- Fairs the right half of a drone's tailplane into its tail cone, and houses the elevator's servo. The half must come off for transport.
- Datum: the elevator's hinge axis at the part's outer end, 156 mm from the centre plane. The axis is swept 4° forward: its outer end lies further ahead.
- Tailplane section there: leading edge 183 mm ahead of the axis, trailing edge 55 mm behind, skins 0.5 mm thick.
- Tail cone: its side is 103 mm from the centre plane at the leading edge and 88 mm at the trailing edge.
- Running through the cone, straight across the aircraft: a 12 mm spar 143 mm ahead of the datum, and an 8 mm dowel 52 mm ahead. The dowel is tapped M3 from below, 132 mm out.
- The elevator's 4 mm rod enters 12 mm and turns ±25°. Its horn, 3 mm thick, turns with it just inside the datum.
- A 40 x 20 mm servo goes in from below on its own hatch, and pushes with up to 67 N. Its shaft lies 94 mm ahead of the hinge axis, and its 30 mm horn hangs down through the shell, in line with the elevator's horn. Two 2.9 mm tapping screws hold the hatch from above, 34 mm inside the datum, 80 and 129 mm ahead of the axis.
- 24 a year.

This piece has an aerofoil outside, a tail cone's curve at one end and several bores inside, two of them at 4° to the third. Sintered PA12 makes all that in one go, and 24 a year wouldn't repay a mould.

The shell is 1.3 mm thick and is drawn 0.3 mm off the cone. Sintering can be out by as much, so the edge is eased with a file wherever the two touch. A 10 mm spigot steps in under the skins and gives them a bonding edge. The spar's bore is 12.3 mm and the dowel's 8.3 mm, so the half slides on and off. The spar takes the bending, the dowel stops it twisting, and one M3 screw from below holds it. A web ties the spar's sleeve to the shell.

The servo's opening is 60 mm long, with a wall ahead of it and one behind. It starts 4.5 mm inside the datum and runs out through the edge at the cone, which makes it 41 mm wide in front and 48 mm behind. Beside the slot for the servo's horn the lips are thicker, because the opening cuts the shell there. A 5 mm notch leaves room for the elevator's horn, and beyond it the hinge rod turns in 7 mm of 4.3 mm bore.

The part in build123d (millimetres):

```python
"""Right tail root."""

import math
from bisect import bisect
from functools import cache
from build123d import *

HALF, BELLY, CORNER, TOP = 105, 228, 50, 556
BAY_REAR = 1000
SHELL = 1.3
SLIDE = 0.3
SHOULDER = (80, 56)  # width and height of the upper corners
CONE_ROWS = [(BAY_REAR, HALF, BELLY, TOP, *SHOULDER, CORNER, CORNER), (1100, 104, 229, 553, 80, 60, 53, 53), (1200, 100, 241, 547, 78, 64, 60, 60), (1330, 92, 273, 530, 74, 70, 66, 66),
             (1450, 76, 312, 502, 66, 68, 62, 62), (1550, 56, 350, 471, 51, 52, 50, 50), (1595, 43, 367, 453, 41, 41, 41, 41)]
CONE_JOINT = 1330
SERVO = dict(length=40.4, width=20, near=10.1, ears=54.5, ear=2.5, along=49.5, across=10, up=10, down=26.7, collar=1.6, spline=5.9, out=3.8)  # standard size, 25-tooth spline
SKIN = 0.5
SKIN_GLUE = 0.15
SPIGOT = 10
INNER = SKIN + SKIN_GLUE
TAIL_FOIL = (0.04, 0.075)
WEDGE, WEDGE_ANGLE, BLUNT = 67, 6.3, 0.5  # the straight rear of every section
VANE = 272
VANE_CHORD = 55
VANE_GAP = 6
HINGE_RUN = 2 * VANE + VANE_GAP
ROD_D = 4
ROD_IN = 12
ROD_FLOAT = 0.5
COVE = 5
HORN_T = 3
PUSHROD = 94
FALSE_SPAR = (7.5, 11.5)  # ahead of the hinge
TAIL_AT = (156, 1314, 461)
TAIL_SWEEP = 4
TAIL_NOSE = (183, 133)
TAIL_HATCH_X, TAIL_HATCH_Y, TAIL_HATCH_SCREW, TAIL_HATCH_SEAT = (-70, -4.5), (-134, -74), (-34, 10), 4
TAIL_SPAR = dict(y=1171, d=12, wall=1, half=720)
TAIL_DOWEL = dict(y=1262, d=8, half=146, screw=132)
X = Vector(1, 0, 0)
Z = Vector(0, 0, 1)
CUT = Mode.SUBTRACT


def cos(a):
    return math.cos(math.radians(a))


def tan(a):
    return math.tan(math.radians(a))


def rod(at, along, d, length):
    return Solid.make_cylinder(d / 2, length, Plane(tuple(at), z_dir=along))


def slab(x, y, z):
    """A box between two values on each axis."""
    x, y, z = sorted(x), sorted(y), sorted(z)
    return Solid.make_box(x[1] - x[0], y[1] - y[0], z[1] - z[0], Plane((x[0], y[0], z[0])))


def both(v):
    return -v, v


ALL = both(2500)


def pegs(places, along, d, length, mode=Mode.ADD):
    add([rod(at, along, d, length) for at in places], mode=mode)


def holes(places, along, d, depth):
    pegs(places, along, d, depth, CUT)


def smooth(rows, run, s):
    """The row at s on curves that pass through the given rows without overshooting them."""
    steps = [b - a for a, b in zip(run, run[1:])]
    rates = [[(v - u) / h for u, v in zip(a, b)] for a, b, h in zip(rows, rows[1:], steps)]
    slopes = [rates[0], *([2 * p * q / (p + q) if p * q > 0 else 0 for p, q in zip(a, b)] for a, b in zip(rates, rates[1:])), rates[-1]]
    k = min(max(bisect(run, s) - 1, 0), len(steps) - 1)
    t, h = (s - run[k]) / steps[k], steps[k]
    return [(1 + 2 * t) * (1 - t) ** 2 * a + t * (1 - t) ** 2 * h * p + t * t * (3 - 2 * t) * b + t * t * (t - 1) * h * q for a, b, p, q in zip(rows[k], rows[k + 1], slopes[k], slopes[k + 1])]


def spaced(a, b, count):
    return [a + (b - a) * k / (count - 1) for k in range(count)]


def corner(y, start, tip, end, fullness):
    start, tip, end = (Vector(x, y, z) for x, z in (start, tip, end))
    return Edge.make_bezier(start, start + (tip - start) * fullness, end + (tip - end) * fullness, end)


def closed(curves):
    """A wire through the curves in turn, with straight lines between them."""
    return Wire([e for a, b in zip(curves, curves[1:] + curves[:1]) for e in (a, Edge.make_line(a @ 1, b @ 0))])


def section(y, half, low, high, top_x, top_z, foot_x, foot_z):
    return closed([corner(y, (half, high - top_z), (half, high), (half - top_x, high), 0.6), corner(y, (top_x - half, high), (-half, high), (-half, high - top_z), 0.6),
                   corner(y, (-half, low + foot_z), (-half, low), (foot_x - half, low), 0.5523), corner(y, (half - foot_x, low), (half, low), (half, low + foot_z), 0.5523)])


def hull_row(rows, y, wall=0):
    """The fuselage's row at y, a wall's thickness in from the outside."""
    run = [r[0] for r in rows]
    row, after = smooth(rows, run, y), smooth(rows, run, y + 1)
    side, low, high = (wall * math.hypot(1, after[i] - row[i]) for i in (1, 2, 3))
    return y, row[1] - side, row[2] + low, row[3] - high, row[4] - side, row[5] - high, row[6] - side, row[7] - low


@cache
def cone(start, end, wall=0):
    return Solid.make_loft([section(*hull_row(CONE_ROWS, y, wall)) for y in spaced(start, end, 2 + int((end - start) / 45))])


def surface(x, nose_y, tail_y, fullness, angle, side, wall=0, wedge=WEDGE, lift=0):
    """The upper (side 1) or lower surface of an aerofoil at x: its curved front, and a function for the points of its straight rear."""
    chord = tail_y - nose_y
    rear = lambda y: Vector(x, y, side * (BLUNT + (tail_y - y) * tan(angle) - wall / cos(angle)))
    front = chord - wedge
    return Edge.make_bezier(Vector(x, nose_y + wall, side * lift), Vector(x, nose_y + wall, side * (fullness[0] * chord - 1.5 * wall)),
                            Vector(x, nose_y + 0.22 * front, side * (fullness[1] * chord - 0.7 * wall)), rear(nose_y + 0.55 * front), rear(nose_y + front)), rear


def tail_surface(noses, root_taper):
    """The same for tailplane or fin, in the frame of its hinge: noses are the distances from hinge to leading edge at both ends of the hinge."""
    def at(x, side, wall=0, lift=0):
        taper = (noses[0] - noses[1]) / HINGE_RUN if x >= 0 else root_taper
        return surface(x, taper * x - noses[0], VANE_CHORD, TAIL_FOIL, WEDGE_ANGLE, side, wall, WEDGE, lift)
    return at


TAILPLANE = tail_surface(TAIL_NOSE, (TAIL_NOSE[0] - TAIL_NOSE[1]) / HINGE_RUN)


def aerofoil(kind, x, wall, end):
    """A whole section, cut off square at y = end."""
    (upper, above), (lower, below) = kind(x, 1, wall), kind(x, -1, wall)
    points = [upper @ 1, above(end), below(end), lower @ 1]
    return Wire([upper, *(Edge.make_line(a, b) for a, b in zip(points, points[1:])), lower])


def tail_body(kind, start, end, wall=0, back=VANE_CHORD):
    return Solid.make_loft([aerofoil(kind, x, wall, back) for x in (start, end)])


ELEVATOR = Pos(TAIL_AT) * Rot(0, 0, -TAIL_SWEEP)


def point(place, x=0, y=0, z=0):
    return (place * Pos(x, y, z)).position


def way(place, v):
    return point(place, *v) - point(place)


def spar_line(kind, y, z):
    """Where a tube that runs across the aircraft lies in a hinge frame: its middle and its direction."""
    return point(kind.inverse(), 0, y, z), way(kind.inverse(), X)


NOTCH = (-HORN_T - 2, -VANE_CHORD - COVE)  # the first is the inner side of the notch for the elevator's horn; the second isn't used here


def hinge_bore(start, end):
    return rod((start, 0, 0), X, ROD_D + SLIDE, end - start)


SERVO_POST = 8
SERVO_POSTS = [SERVO["near"] - SERVO["length"] / 2 - PUSHROD + y for y in both((SERVO["length"] + SERVO_POST) / 2 + 0.25)]


def beside_servo(x, z):
    """A block at each end of a control servo."""
    return [slab(x, (y - SERVO_POST / 2, y + SERVO_POST / 2), z) for y in SERVO_POSTS]


def tail_spar_bore(end=TAIL_SPAR["half"] + 0.3):
    return rod(*spar_line(ELEVATOR, TAIL_SPAR["y"], TAIL_AT[2]), TAIL_SPAR["d"] + SLIDE, end)


def webbed(at, along, d, length):
    """A sleeve with a web to both skins."""
    return [rod(at, along, d, length), Location(Plane(tuple(at), x_dir=along, z_dir=Z)) * slab((0, length), both(0.7), ALL)]


TAIL_HATCH_SCREWS = [(TAIL_HATCH_SCREW[0], y, TAIL_HATCH_SCREW[1]) for y in SERVO_POSTS]


def beside_cone(frame):
    """The tail cone with its gap, in a hinge frame."""
    return frame.inverse() * cone(BAY_REAR - 20, CONE_JOINT + 90, -0.3)


def tail_root(kind, frame, sleeves, bores):
    """Fairs tailplane or fin into the tail cone, and houses the servo and the inner end of the hinge rod."""
    with BuildPart() as root:
        add(tail_body(kind, -95, 0))
        add(tail_body(kind, 0, SPIGOT, INNER, -FALSE_SPAR[1] + 0.2).cut(slab(ALL, (-FALSE_SPAR[1] - 0.5, 0), ALL)))
        with BuildPart(mode=Mode.PRIVATE) as room:
            add([tail_body(kind, -96, -ROD_IN - 4, SHELL, 28), tail_body(kind, -ROD_IN - 5, SPIGOT + 1, INNER + SHELL, -FALSE_SPAR[1]).cut(slab(ALL, (-20, 0), ALL))])
            add([*sleeves, *beside_servo([TAIL_HATCH_SCREW[0] + x for x in both(7)], (TAIL_HATCH_SEAT, 30))], mode=CUT)
            add([slab(ALL, (y, y + out), ALL) for y, out in zip(TAIL_HATCH_Y, both(2))], mode=CUT)  # walls of the servo's bay
            add(slab((TAIL_HATCH_X[1] - 1, SPIGOT + 1), TAIL_HATCH_Y, (-40, 0)).cut(tail_body(kind, -20, SPIGOT + 2, INNER + 3 * SHELL, -FALSE_SPAR[1])), mode=CUT)  # thick lips beside the horn
        add(room.part, mode=CUT)
        add(beside_cone(frame), mode=CUT)
        add(slab(TAIL_HATCH_X, TAIL_HATCH_Y, (-40, 0)), mode=CUT)
        holes(TAIL_HATCH_SCREWS, -Z, 3.2, 10)
        holes(TAIL_HATCH_SCREWS, Z, 6.2, 20)
        add([*bores, hinge_bore(-ROD_IN - ROD_FLOAT, 0), slab((NOTCH[0], 1), (-COVE, 99), ALL), slab((NOTCH[0], 1), (-14, 0), (-30, 4)), slab((NOTCH[0], 1), (-FALSE_SPAR[0], 0), (0, 6)),
             slab((TAIL_HATCH_X[1] - 1, SPIGOT + 1), (-PUSHROD - 16, -PUSHROD + 16), (-40, 0))], mode=CUT)
    return root.part


TAIL_SEAT = -8


@cache
def make_left_tail_root():
    line = spar_line(ELEVATOR, TAIL_DOWEL["y"], TAIL_AT[2])
    screw = line[0] + line[1] * TAIL_DOWEL["screw"]
    return tail_root(TAILPLANE, ELEVATOR, [*webbed(*spar_line(ELEVATOR, TAIL_SPAR["y"], TAIL_AT[2]), TAIL_SPAR["d"] + 3, 200), rod(*line, TAIL_DOWEL["d"] + 3.4, TAIL_DOWEL["half"] + 3), rod(screw, -Z, 10, 20)],
                     [tail_spar_bore(), rod(*line, TAIL_DOWEL["d"] + SLIDE, TAIL_DOWEL["half"] + 1), rod(screw, -Z, 3.4, 20), rod(screw + Z * TAIL_SEAT, -Z, 6.6, 20)])


part = make_left_tail_root()

with BuildPart() as other:
    add(part.mirror(Plane.YZ))

result = other.part
```
